- Job: the rearmost cross rib of a robot car's canopy. It closes the space over the wiring from behind, and takes the two rear body screws.
- Datum: centreline on the deck's top face. The deck is solid under the rib.
- Screws: M3, at y ±28, with tips 7.5 mm above the deck. Each pulls with up to 170 N on a plain nut, 5.5 mm across flats and 2.4 high, out of a spanner's reach.
- Roof: underside 12.9 mm up at the rib's rear face, falling rearward at 10.5°; slots 12.4 x 3.9 mm at y ±38.
- Sides: inner faces from y ±56.3, leaning in by 27°; slots 6.25 x 3.25 mm, centred 5 mm up the slope.
- No leads pass here.
- Number: 300 a year.

With only 12.9 mm of height, the screws take up most of the rib. Each way is 3.2 mm wide and 8.5 high, 1 mm more than the screw needs, and leaves 4.4 mm of wood above. A 5.7 mm pocket, 4 mm up, keeps the nut from turning. The nut presses on 6.9 mm² of edge at about 25 MPa, so the screws need a torque limit.

The rib is 3 mm plywood, laser-cut. Its lower edge is straight and unbroken except for the screw ways, which closes the wiring space and rests the rib on the deck along its whole length.

The two roof tabs are 12.5 mm wide and sprung by slits. They stand outboard of the nut pockets. The side tabs are plain and 6 mm wide, with 0.25 mm of play in their short slots.

CAD program (CadQuery, mm):

```python
"""Tail rib."""

from math import cos, radians, tan
import cadquery as cq

PLY = 3  # set to the measured sheet: every slot follows it
PLAY = 0.2  # round a bought part
LEAD_IN = 0.5
TAB = 12.5
SLIT = 0.5
TAB_SLIT_GAP = 8.5  # two slits make a spring finger of each edge of a tab
TAB_SLIT_PAST = 1.3  # beyond the shoulder
M3 = 3
NUT_AF = 5.5
NUT_H = 2.4
FLOOR_Z, WALL_H = 18, 26.5
FLOOR_TOP = FLOOR_Z + PLY
DECK_Z = FLOOR_TOP + WALL_H
DECK_TOP = DECK_Z + PLY
LEAN, ROOF_SLOPE, SCREEN_SLOPE = 27, 10.5, 18.5
RIDGE_X, RIDGE_Z = 23, 85.3  # where the undersides of roof and windscreen meet
SILL_Y = 59  # the sides' outer bottom edge
SHORT_TAB = 6
RIB_X, SIDE_TAB_AT, TOP_TAB_Y = -93.5, 5, 38
BODY_SCREW_Y, BODY_SCREW_L, NUT_SEAT = 28, 40, 4


def canopy_z(x):
    """Underside of roof or windscreen."""
    return RIDGE_Z - abs(x - RIDGE_X) * tan(radians(SCREEN_SLOPE if x > RIDGE_X else ROOF_SLOPE))


def inner_y(z):
    """Inner face of a canopy side."""
    return SILL_Y - PLY * cos(radians(LEAN)) - (z - DECK_TOP) * tan(radians(LEAN))


def tab(width=TAB):
    return (
        cq.Workplane("XY", origin=(0, -PLY / 2, 0))
        .box(width, PLY, PLY)
        .edges("|Z and <Y")
        .chamfer(LEAD_IN)
    )


def tab_slits():
    return (
        cq.Workplane("XY", origin=(0, (TAB_SLIT_PAST - PLY) / 2, 0))
        .rarray(TAB_SLIT_GAP, 1, 2, 1)
        .rect(SLIT, PLY + TAB_SLIT_PAST)
        .extrude(PLY, both=True)
    )


def t_slot():
    """A way for a body screw up from y = 0, and across it a pocket that keeps its nut from turning."""
    tip = FLOOR_Z + BODY_SCREW_L - DECK_TOP
    way = cq.Workplane("XY").center(0, (tip + 1) / 2).rect(M3 + PLAY, tip + 1).extrude(PLY, both=True)
    pocket = (
        cq.Workplane("XY")
        .center(0, NUT_SEAT + (NUT_H + PLAY) / 2)
        .rect(NUT_AF + PLAY, NUT_H + PLAY)
        .extrude(PLY, both=True)
    )
    return way.union(pocket)


def tail_rib():
    """A canopy rib that stands on y = 0: its leaning edges set the sides, its top the roof."""
    top = min(canopy_z(RIB_X - PLY / 2), canopy_z(RIB_X + PLY / 2))
    height = top - DECK_TOP
    side_tab = (
        tab(SHORT_TAB)
        .translate((SIDE_TAB_AT, 0, 0))
        .rotate((0, 0, 0), (0, 0, 1), 90 + LEAN)
        .translate((inner_y(DECK_TOP), 0, 0))
    )
    top_tab = tab().rotate((0, 0, 0), (0, 0, 1), 180).translate((TOP_TAB_Y, height, 0))
    top_slits = tab_slits().rotate((0, 0, 0), (0, 0, 1), 180).translate((TOP_TAB_Y, height, 0))
    return (
        cq.Workplane("XY")
        .polyline([(0, 0), (inner_y(DECK_TOP), 0), (inner_y(top), height), (0, height)])
        .close()
        .extrude(PLY / 2, both=True)
        .union(side_tab)
        .union(top_tab)
        .cut(top_slits)
        .cut(t_slot().translate((BODY_SCREW_Y, 0, 0)))
        .mirror("YZ", union=True)
    )


result = tail_rib()
```
